Design the left side of a floor-standing transformer case, used in a dry room. It ties front to back and carries half the core's weight, 325 N.

Datum: outer face x = 0, inward positive; y = 0 at mid-depth; floor z = 0.

- Floor anchors, M12 or half-inch: x 32, y ±142, up to 7 mm off in x.
- Shelf inside: two M8 bolts, y ±72, z 172.
- Front and back panels lie on y = ±169: M6 screws at x 23, z 193 and 414, driven from outside with no reach behind.
- Base rails, behind the panel faces from z 52 up: 6 mm rivet at x 23, z 76; M6 stud at z 106, flush outside. Their drain notches, 10 mm wide at x 23 and up to z 63, must stay open.
- Vent guards: M6 screws, y ±122, z 516.
- Cover, underside at z 608.5: M6 screws, y ±131, z 592, no reach behind.

Cooling air enters at front and back below z 52. We need 500 a year.

One sheet can be side, corner posts and foot, so no joint lies between the shelf and the floor. I use 2 mm DC01 steel, laser-cut, folded and painted. Below the posts, where two 10 mm holes leave 308 mm of width, the direct stress is only 325 / (308 × 2) = 0.5 MPa.

The posts are 41 mm wide, which puts the panel screws on flat metal. They start at z 52, so the front and back stay open for air. The foot turns inward 74 mm and stops 5 mm short of each post face.

Anchor slots of 28.7 × 14.2 mm run along x and take up the 7 mm error. Where nobody can reach behind, 8.75 mm holes take clinch nuts. The rail studs sit in 6 mm holes, flush under the panels. The wall ends at z 607, 1.5 mm under the cover. Each post has a 10 mm wide notch at its lower end.

CAD program (CadQuery, mm):

```python
"""Left wall. Outer face on x = 0, with two corner posts and a foot folded toward +x."""

import cadquery as cq

WIDTH, DEPTH, HEIGHT = 512, 338, 610
WALL_T = 2
PANEL_T = 1.5
RELIEF = 1  # how far a cut edge stays back from a bend
CORNER_R = 2  # on sheet corners that a hand can meet
POST_W, BASE_Z, FOOT_W = 41, 52, 74
ANCHOR_L, ANCHOR_W, ANCHOR_X, ANCHOR_Y = 28.7, 14.2, 224, 142  # slots for M12 or 1/2 inch anchors
FOOT_HOLE_D, FOOT_HOLE_Y, FOOT_HOLE_Z = 10, 87, 36
COVER_SCREW_Y, COVER_SCREW_Z, GUARD_SCREW_Y, GUARD_SCREW_Z = 131, 592, 122, 516
PANEL_SCREW_X, PANEL_SCREW_ZS = 233, (193, 414)
RAIL_SCREW_Z = 76
RAIL_STUD_Z = 106  # a flush stud in each post earths the rail and keeps the corner square
NOTCH_W, NOTCH_H = 10, 11
CLINCH_HOLE = 8.75
BASE_RIVET_HOLE = 6.3
M6_HOLE = 6.6
M8_HOLE = 9
RAIL_STUD = 6
SHELF_BOLT_Y, SHELF_BOLT_Z = 72, 172
SIDES = (-1, 1)


def paired(*points):
    """Each point and its mirror image."""
    return [(s * u, v) for u, v in points for s in SIDES]


half = DEPTH / 2
post_x = WIDTH / 2 - PANEL_SCREW_X

wall = (
    cq.Workplane("XY", origin=(0, 0, BASE_Z))
    .polyline([
        (POST_W, half), (0, half), (0, -half), (POST_W, -half),
        (POST_W, -half + WALL_T), (WALL_T, -half + WALL_T),
        (WALL_T, half - WALL_T), (POST_W, half - WALL_T),
    ])
    .close()
    .extrude(HEIGHT - 2 * PANEL_T - BASE_Z)
    .edges("|Z and >>X[1]").fillet(WALL_T)
    .edges("|Z and <X").fillet(2 * WALL_T)
)

foot = (
    cq.Workplane("XZ")
    .polyline([
        (0, BASE_Z), (0, 0), (FOOT_W, 0),
        (FOOT_W, WALL_T), (WALL_T, WALL_T), (WALL_T, BASE_Z),
    ])
    .close()
    .extrude(half - 2 * WALL_T - RELIEF, both=True)
    .edges(cq.selectors.NearestToPointSelector((WALL_T, 0, WALL_T))).fillet(WALL_T)
    .edges("|Y and <X and <Z").fillet(2 * WALL_T)
    .edges("|Z and >X").fillet(CORNER_R)
)
wall = wall.union(foot)

anchor_slots = (
    cq.Workplane("XY")
    .pushPoints([(WIDTH / 2 - ANCHOR_X, s * ANCHOR_Y) for s in SIDES])
    .slot2D(ANCHOR_L, ANCHOR_W)
    .extrude(WALL_T)
)
wall = wall.cut(anchor_slots)

for y, z, d in ((FOOT_HOLE_Y, FOOT_HOLE_Z, FOOT_HOLE_D), (SHELF_BOLT_Y, SHELF_BOLT_Z, M8_HOLE),
                (GUARD_SCREW_Y, GUARD_SCREW_Z, M6_HOLE), (COVER_SCREW_Y, COVER_SCREW_Z, CLINCH_HOLE)):
    wall = wall.cut(cq.Workplane("YZ").pushPoints(paired((y, z))).circle(d / 2).extrude(WALL_T))

post_holes = (
    cq.Workplane("XZ")
    .pushPoints([(post_x, z) for z in PANEL_SCREW_ZS])
    .circle(CLINCH_HOLE / 2)
    .pushPoints([(post_x, RAIL_SCREW_Z)])
    .circle(BASE_RIVET_HOLE / 2)
    .pushPoints([(post_x, RAIL_STUD_Z)])
    .circle(RAIL_STUD / 2)
    .pushPoints([(post_x, BASE_Z)])
    .slot2D(2 * NOTCH_H, NOTCH_W, 90)
    .extrude(half, both=True)
)
result = wall.cut(post_holes)
```
